A load lock's outer door swings on a horizontal shaft across the lock's front. A bearing at each end of the door carries that shaft.

- Datum: the shaft's axis, 12 mm in front of the lock's flat face. The shaft is ground stainless steel, 13.95 mm in diameter, and is pushed in endwise.
- The lock's face has two M5 threads, 15 mm deep, 14.5 mm above and below the axis, 138 mm from the door's middle.
- The door ends at 127 mm; a sheet-metal edge stands at 150 mm and another 23 mm below the axis.
- The door turns 90° at 90°/s, at least 25 times an hour, day and night.
- At its peak of 12 N m the actuator presses the door on its seal 50 mm from the axis. The two bearings share the reaction.
- Wafers pass close by in filtered air: no grease, little wear dust.
- 120 a year.

Grease is ruled out beside the wafers, so the bearing material itself must run dry on steel. PEEK does, and it is stiff enough to be the housing too. Block and bush are therefore one piece.

The load is light. The door's reaction is 12 N m / 0.05 m = 240 N, or 120 N for each block. Over a bore 14 mm wide and 20 mm long that is 120 / 280 = 0.43 MPa.

The bore is reamed to 14 mm, which gives the shaft 0.05 mm of play. The block is 24 mm deep with the bore in its middle, so 5 mm of wall stand in front and behind. At 40 mm high it keeps 2.75 mm outside each screw hole, and 4.75 mm remain between screw hole and bore. Its 20 mm length leaves 1 mm to the door and 2 mm to the sheet.

At 120 a year it is milled from plate, since a mould wouldn't pay.

The part in FreeCAD (millimetres):

```python
"""Door block, drawn with the shaft's axis along z. In the machine y points up, and the face at x = -12 lies on the lock."""

import FreeCAD as App
import Part
from FreeCAD import Vector

CLEAR = {3: 3.4, 4: 4.5, 5: 5.5, 6: 6.6, 8: 9}


def grid(pitch_u, pitch_v, count_u, count_v):
    return [((i - (count_u - 1) / 2) * pitch_u, (k - (count_v - 1) / 2) * pitch_v) for i in range(count_u) for k in range(count_v)]


DOOR_OFFSET = 12
DOOR_SHAFT_D = 14
DOOR_BLOCK_W = 20
DOOR_BLOCK_SCREWS = grid(0, 29, 1, 2)

part = Part.makeBox(2 * DOOR_OFFSET, 40, DOOR_BLOCK_W, Vector(-DOOR_OFFSET, -20, -DOOR_BLOCK_W / 2))
upright_edges = [e for e in part.Edges if abs(e.CenterOfMass.z) < 1e-6]
part = part.makeFillet(2, upright_edges)

holes = [Part.makeCylinder(DOOR_SHAFT_D / 2, 2 * DOOR_BLOCK_W, Vector(0, 0, -DOOR_BLOCK_W))]
for u, v in DOOR_BLOCK_SCREWS:
    holes.append(Part.makeCylinder(CLEAR[5] / 2, 2 * DOOR_OFFSET, Vector(-DOOR_OFFSET, v, u), Vector(1, 0, 0)))

for hole in holes:
    part = part.cut(hole)

result = part
Part.show(result)
```
